A touch screen sits in an opening in the robot's moulded chest, and something has to pull it in from behind, once at its left and once at its right side. The screen's bezel rests outside on a foam gasket, 4 mm thick, which should end up squeezed to 2.7 mm.

Datum: outer face of the chest wall, on the screen's centre. The wall is 4 mm thick and its opening 163 mm wide. With the gasket squeezed, the flat back of the case lies 22.3 mm behind the datum. The case is 162 mm wide and has M4 threads 8 mm deep in its back, 50 mm to each side of the centre, in pairs 16 mm apart. The fitter reaches in through a 110 x 142 mm opening in the robot's back. Fingers push the screen onto its gasket, so only the foam and a 0.5 kg screen load this part. Dry, unseen; 240 a year.

The part has to bridge a step: from the case's back at 22.3 mm to the wall's inner face at 4 mm. A Z folded from 2 mm S235 does this with two bends, laser-cut and powder coated.

The step between its two faces is 18.3 mm. When the screws bring the Z home on the case, the gasket is at 2.7 mm, so the fitter can't over-squeeze it and needs no gauge.

The upright web stands 2 mm off the case's side, because the bend has an inner radius of 2 mm and would otherwise ride on the case's edge. The foot runs out to 98 mm from the centre, which gives about 11 mm of flat contact on the wall beyond the opening. At 32 mm wide the clamp takes both screws of its pair, in 4.5 mm holes, so it can't turn while it is tightened. It passes easily through the back opening.

The model, in FreeCAD:

```python
"""Screen clamp. In the screen's plane: on the back of its case, and out against the torso's wall."""

import FreeCAD as App
import Part
from FreeCAD import Vector

WALL = 4
CLEAR = {3: 3.4, 4: 4.5, 5: 5.5, 6: 6.6, 8: 9}  # clearance holes
SCREEN_CASE = (162, 112, 25)
SCREEN_SCREWS = (100, 16)
GASKET_GAP = 2.7
SHEET_T = 2  # thickness of the clamp's sheet
SIDES = (1, -1)


def grid(size, at=(0, 0)):
    return [(at[0] + u * size[0] / 2, at[1] + v * size[1] / 2) for u in SIDES for v in SIDES]


def folded(points, thick, width):
    """A folded sheet: points run along the middle of its section, and each square bend has one thickness as its inner radius."""
    middle = [Vector(x, 0, z) for x, z in points]
    lefts = [(b - a).normalize().cross(Vector(0, 1, 0)) * (thick / 2) for a, b in zip(middle, middle[1:])]
    shifts = [lefts[0], *(a + b for a, b in zip(lefts, lefts[1:])), lefts[-1]]
    outline = [p + s for p, s in zip(middle, shifts)] + [p - s for p, s in zip(middle, shifts)][::-1]
    section = Part.Face(Part.makePolygon(outline + outline[:1]))
    sheet = section.translated(Vector(0, -width / 2, 0)).extrude(Vector(0, width, 0))
    for corner, shift, a, b in zip(middle[1:], shifts[1:], lefts, lefts[1:]):
        inward = shift if a.cross(b).y < 0 else shift * -1
        for at, radius in ((corner + inward, thick), (corner - inward, 2 * thick)):
            sheet = sheet.makeFillet(radius, [e for e in sheet.Edges if e.CenterOfMass.distanceToPoint(at) < 0.01])
    return sheet


back, foot, web = GASKET_GAP - SCREEN_CASE[2] - SHEET_T / 2, -WALL - SHEET_T / 2, SCREEN_CASE[0] / 2 + 3
clamp = folded([(SCREEN_SCREWS[0] / 2 - 8, back), (web, back), (web, foot), (web + 14, foot)], SHEET_T, SCREEN_SCREWS[1] + 16)
for x, y in grid(SCREEN_SCREWS)[:2]:
    clamp = clamp.cut(Part.makeCylinder(CLEAR[4] / 2, 40, Vector(x, y, -40)))

result = clamp
Part.show(result)
```
